An instrument case has a thin sheet cover, and people lift it by a bow handle on the roof. The roof needs backing there. Datum: the centre of the roof; "front" is the side that faces the vines.

- Case: 124 wide, 220 front to back, 105 high. The roof is 2 mm aluminium, bent down at both sides with an outside radius of 4.
- Handle: two M4 screws from inside, 95 in front of the datum and 5 behind it.
- Cable gland: M16, 58 in front and 34 to the left, looking towards the front.
- The roof offers two M4 threads, 4 behind and 50 left and right.
- A window frame begins 16 behind the datum.
- Lifting pull: 60 N, often askew.
- It must not shift on the roof or have edges that snag shoots.
- Sun and showers.
- One a year.

A second sheet on the roof shares the handle's pull. In 1.5 mm 5052 it makes the spot 1.4 times as stiff as the 2 mm roof alone, since (8 + 3.4) / 8 = 1.4, even if the two slide on each other.

The sheet covers the roof from its front edge to 14 mm behind the middle, 2 mm short of the window frame. At the front it folds down both sides as bands 20 mm wide, which end 1.5 mm above the case's underside. With 0.3 mm of play a side, the bands keep the saddle square when the handle is pulled askew. They also leave no raised edge on the roof's corners there.

Two holes pass the handle's screws, two more take screws into the roof's threads, and a 16.2 mm hole takes the gland. There are no other openings: the roof is closed below, so they would only hold water and dirt. The blank is laser cut, folded twice and powder coated.

Behind the bands the sheet narrows to 57 mm each side of the middle, because the roof is flat only to 58. At the 60.8 mm where the bands' folds begin, its side edges would overhang the roof's bends by 2.8 mm, with a gap of up to 1.1 mm that can catch a stalk.

Between bare sheets rain can creep through the roof's holes into the case. So the saddle is fitted with neutral-cure silicone: a ring round each of the five holes between the sheets, some under the handle's feet, the gland's collar and the two outer screw heads, and a bead along the side edges and down the bands' rear edges that is smoothed to a slope over their step, 1.5 mm on the roof and 1.8 mm at the case's sides. The bead also fills the gap where the bands cross the roof's bends.

The part in build123d (millimetres):

```python
"""Handle saddle. Upside down: its top lies on z = 0 and its front at +y, while the constants count y toward the back. It stiffens the cover under the handle, and runs down both sides as a band."""

import math
from build123d import *

X = Vector(1, 0, 0)
Z = Vector(0, 0, 1)
BOTH = (-1, 1)
UP = (Align.CENTER, Align.CENTER, Align.MIN)
CLEAR = {3: 3.4, 4: 4.5, 5: 5.5, 6: 6.6, 8: 9, 10: 11, 12: 13.5}  # ISO 273 medium
BEND_R = {1.5: 1.5, 2: 2, 3: 4, 4: 5}  # inside radius by sheet thickness
GLAND_HOLE = 16.2
SKIN_T = 1.5
CASE_T = 2
GRAPE_CASE = (124, 220, 105)
HANDLE_PITCH = 100
HANDLE_Y = -45
COVER_GLAND = (34, -58)
SADDLE_END = 14
SADDLE_BAND = 20
SADDLE_SCREWS = [(-50, 4), (50, 4)]
SADDLE_EDGE = 57  # from the middle, behind the bands; the roof is flat to 58


def polar(r, angle):
    return r * math.cos(math.radians(angle)), r * math.sin(math.radians(angle))


def box_points(x0, y0, x1, y1, r=0, r_top=None):
    r_top = r if r_top is None else r_top
    return [(x0, y0, r), (x1, y0, r), (x1, y1, r_top), (x0, y1, r_top)]


def outline(points):
    """A sketch through (x, y) or (x, y, corner radius)."""
    if sum(a[0] * b[1] - b[0] * a[1] for a, b in zip(points, [*points[1:], points[0]])) < 0:
        points = points[::-1]
    with BuildSketch(mode=Mode.PRIVATE) as sketch:
        Polygon(*[p[:2] for p in points], align=None)
        for x, y, r in (p for p in points if len(p) > 2 and p[2]):
            fillet(sketch.vertices().sort_by_distance((x, y, 0))[0], r)
    return sketch.sketch


def plate(points, thick, plane=Plane.XY, mode=Mode.ADD):
    extrude(plane * outline(points), thick, dir=plane.z_dir, mode=mode)


def bosses(d, spots, high, plane=Plane.XY, mode=Mode.ADD):
    with Locations(*[plane.location * Pos(*spot) for spot in spots]):
        Cylinder(d / 2, high, align=UP, mode=mode)


def holes(d, spots, deep, plane=Plane.XY):
    """Holes that start on the plane and run along its normal."""
    bosses(d, spots, deep, plane, Mode.SUBTRACT)


def facing(point, normal, x=X):
    return Plane(origin=point, z_dir=normal, x_dir=x)


def setback(t, angle=90):
    """From the sharp corner of a sheet's underside to where its bend begins."""
    return (BEND_R[t] + t * (angle > 0)) * math.tan(math.radians(abs(angle) / 2))


def fold(heading, reach, span, t, angle=90):
    """Adds the bend whose sharp corner lies at reach along heading. Gives the flange's plane: x along the bend, y away from that corner."""
    along, start = heading.cross(Z), heading * (reach - setback(t, angle))
    axis = Axis(start + Z * (BEND_R[t] + t if angle > 0 else -BEND_R[t]), along * math.copysign(1, angle))
    revolve(facing(start, -heading, along) * outline(box_points(span[0], 0, span[1], t)), axis, abs(angle))
    cos, sin = polar(1, angle)
    return facing(heading * reach, Z * cos - heading * sin, along)


def flange(heading, reach, span, high, t, angle=90, r=3):
    plane = fold(heading, reach, span, t, angle)
    plate(box_points(span[0], setback(t, angle), span[1], high, 0, r), t, plane)
    return plane


def roof_holes(screw_hole):
    """Upside down."""
    holes(CLEAR[4], [(0, s * HANDLE_PITCH / 2 - HANDLE_Y) for s in BOTH], CASE_T)
    holes(GLAND_HOLE, under([COVER_GLAND]), CASE_T)
    holes(screw_hole, under(SADDLE_SCREWS), CASE_T)


def under(spots):
    """The same spots, on a face that is turned over."""
    return [(x, -y) for x, y in spots]


(w, length, high), t = GRAPE_CASE, SKIN_T
reach = w / 2 + t + 0.3
bend, band_end = reach - setback(t), length / 2 - SADDLE_BAND
half = [(SADDLE_EDGE, -SADDLE_END, 3), (SADDLE_EDGE, band_end, 1), (bend, band_end), (bend, length / 2)]
with BuildPart() as part:
    plate(half + [(-p[0], *p[1:]) for p in half[::-1]], t)
    for s in BOTH:
        flange(X * s, reach, sorted((-s * length / 2, s * (SADDLE_BAND - length / 2))), high, t)
    roof_holes(CLEAR[4])  # each is ringed with silicone at fitting

result = part.part
```
